- Keeps dripping water out of a robot's electrics, where two deck panels and the arm's pedestal cover meet.
- Datum: the arm's vertical axis, on the robot's centreline.
- Pedestal cover: round in front with radius 120; straight sides 120 off the centreline run 144 back to a square end. The decks stop 1 short of it.
- Deck seam, 2 wide, the same on both sides: from the cover, 4 ahead of the axis, out to 184; forward to 196 ahead; then out to the body's skin at 266.
- A steel plate follows all these gaps from below, 4 under decks and cover, and ends at 260 to either side.
- Under each outer end of the seam, a sponge strip 12 wide stands against the skin, up to the decks' underside. Its inner face is 261 off the centreline.
- Screws in that region, 130 off the centreline at 30 ahead and 125 behind, need a 12 mm driver passage.
- Both decks come off for service.
- 60 a year.

Water finds every joint in a seal, so this is one flat piece: a ring under the cover's foot with an arm to each side under the seam.

It is closed-cell foam, which doesn't soak. At 6 thick, squeezed to 4, it presses up on panels that aren't perfectly flat and recovers when a deck is lifted.

The strip laps 9 to either side of the seam's middle, so each deck rests on about 8 mm. Round the cover it runs from 9 inside the outline to 10 outside, and seals both the cover's foot and the decks' edge.

The arms end at 262, short of the skin. Where the strip would cover the screws, 12 mm holes bite into its edge for the driver.

Each arm runs 2 past the plate, so that it presses 1 into the sponge strip at the skin. Cut flush with the plate, at 260, the arms would miss the strips by 1, and water that runs along the seam would drip through there into the electrics.

A knife cuts it from sheet without any tool of its own. It is glued to the plate, so it stays put when the decks come off.

The part in CadQuery (millimetres):

```python
"""Deck seal, at its free thickness, from the plate up. The origin is the robot's middle: the arm's axis stands at y = ARM_Y, and ahead is -y."""

import cadquery as cq

LENGTH = 1000
SEAM = 1  # by which a panel stops short of its seam
BAND_SEAM_Y = -350
FAIRING_X = 180
FAIRING_TAIL = -161
ARM_Y = -154
COVER_X = 120
COVER_TAIL = -10
COVER_FOOT = 9
SEAL_LAP, SEAL_T, SEAL_X = 9, 6, 262  # the foam seal under the decks' seam and the pedestal cover, squeezed to 4; its arms end 2 past the plate, 1 into the sponge strips at the skin
BEAM_X = 130
TOWER_SCREW_Y, DRIVER_HOLE = [ARM_Y + y for y in (-125, -30, 125)], 12


def deck_half(gap):
    """The deck ahead of its seam, which runs from the seal's end inward, then back, then inward again to the pedestal cover. gap moves its edge past the seam's middle."""
    wide, step, seam = FAIRING_X + 4 + gap, FAIRING_TAIL + 3 + gap, BAND_SEAM_Y + gap
    right = [(SEAL_X, -LENGTH), (SEAL_X, seam), (wide, seam), (wide, step)]
    return (
        cq.Workplane("XY")
        .polyline(right + [(-x, y) for x, y in right[::-1]])
        .close()
        .extrude(SEAL_T)
        .edges("|Z")
        .filter(lambda e: abs(e.Center().x) < SEAL_X - 1 and e.Center().y < step - 1)
        .fillet(10 - gap)
        .edges("|Z and >Y")
        .fillet(10 + gap)
    )


def cover_plan(inset):
    """The pedestal cover from above: round in front of the arm, square behind."""
    x, tail = COVER_X - inset, COVER_TAIL - inset
    return (
        cq.Workplane("XY")
        .moveTo(x, ARM_Y)
        .lineTo(x, tail)
        .lineTo(-x, tail)
        .lineTo(-x, ARM_Y)
        .threePointArc((0, ARM_Y - x), (x, ARM_Y))
        .close()
        .extrude(SEAL_T)
        .edges("|Z and >Y")
        .fillet(10 - min(inset, 0))
    )


def seal_bed():
    """What lies under the decks' seam and the pedestal cover."""
    wide, narrow, cover = deck_half(SEAL_LAP), deck_half(-SEAL_LAP), cover_plan(-SEAM - SEAL_LAP)
    return wide.cut(narrow).union(cover)


TOWER_SCREWS = [(side * BEAM_X, y) for side in (-1, 1) for y in TOWER_SCREW_Y]

bed, inside = seal_bed(), cover_plan(COVER_FOOT)
driver_holes = cq.Workplane("XY").pushPoints(TOWER_SCREWS).circle(DRIVER_HOLE / 2).extrude(SEAL_T)

result = bed.cut(inside).cut(driver_holes)
```
